One small sliding plate decides whether a key lock can turn. It rides on the lock's core and, at rest, ties it to a steel lever.
- Core: 5 mm across with flats 2.6 apart; the plate slides along it and turns with it.
- Lever: 0.8 thick, with a 6.6 hole and notches 1.4 wide that reach 4.1 from the axis, on the diagonals. Depths count from its outer face.
- At rest the plate's front is at depth 0.3. The key pushes it to 1.0, where it must be free of the lever; the space for turning ends at 1.8 and is 4.2 in radius.
- A spring, 6 across, returns it with about 1 N.
- Someone may force the core with 0.3 N m and no key.
- 50,000 a year.

The plate is a flat ring with two opposite teeth, pierced and blanked from strip and tumbled to take off the burrs.

Thickness comes from the depths. At 0.6 it spans 0.3 to 0.9 at rest, so its teeth fill the notches over 0.5 mm of the lever. With the key home it lies from 1.0 to 1.6, 0.2 clear both ways. The ring is 6.4 across, to sit inside the lever's 6.6 hole, and the teeth are 1.2 wide and reach 4.0, with 0.1 of play in the notches. They stand at 45° to the flats.

Forced without a key, each tooth takes about 300 / (2 x 3.65) = 41 N. The ring is the weak part: beside the ends of the core's hole only 0.65 mm is left. I therefore use full-hard 301 stainless strip. I estimate the ring at 0.83 of yield, still to be tested.

CAD program (FreeCAD, mm):

```python
"""Tumbler, the sliding plate. z = 0 is its back face, at depth 0.9 at rest; z runs outward, against the brief's depths."""

import math

import FreeCAD as App
import Part
from FreeCAD import Vector

LOCK_TURN = 90
SHANK_D = 5
SHANK_FLATS = 2.6
TUMBLER_D = 6.4
TUMBLER_T = 0.6
TOOTH_R = 4
TOOTH_W = 1.2


def toothed(d, reach, width, angle, thickness):
    """A disc with a pair of opposite teeth at the angle."""
    disc = Part.makeCylinder(d / 2, thickness)
    teeth = Part.makeBox(2 * reach, width, thickness, Vector(-reach, -width / 2, 0))
    body = disc.fuse(teeth).removeSplitter()
    upright = [e for e in body.Edges if e.BoundBox.ZLength > thickness / 2]
    return body.makeFillet(0.2, upright).rotated(Vector(0, 0, 0), Vector(0, 0, 1), angle)


def double_d(d, flats, thickness):
    r = d / 2
    y = flats / 2
    x = math.sqrt(r**2 - y**2)
    outline = Part.Wire(
        [
            Part.Arc(Vector(x, -y, 0), Vector(r, 0, 0), Vector(x, y, 0)).toShape(),
            Part.LineSegment(Vector(x, y, 0), Vector(-x, y, 0)).toShape(),
            Part.Arc(Vector(-x, y, 0), Vector(-r, 0, 0), Vector(-x, -y, 0)).toShape(),
            Part.LineSegment(Vector(-x, -y, 0), Vector(x, -y, 0)).toShape(),
        ]
    )
    return Part.Face(outline).extrude(Vector(0, 0, thickness))


tumbler = toothed(TUMBLER_D, TOOTH_R, TOOTH_W, -LOCK_TURN / 2, TUMBLER_T).cut(
    double_d(SHANK_D + 0.1, SHANK_FLATS + 0.1, TUMBLER_T)
)

result = tumbler
Part.show(result)
```
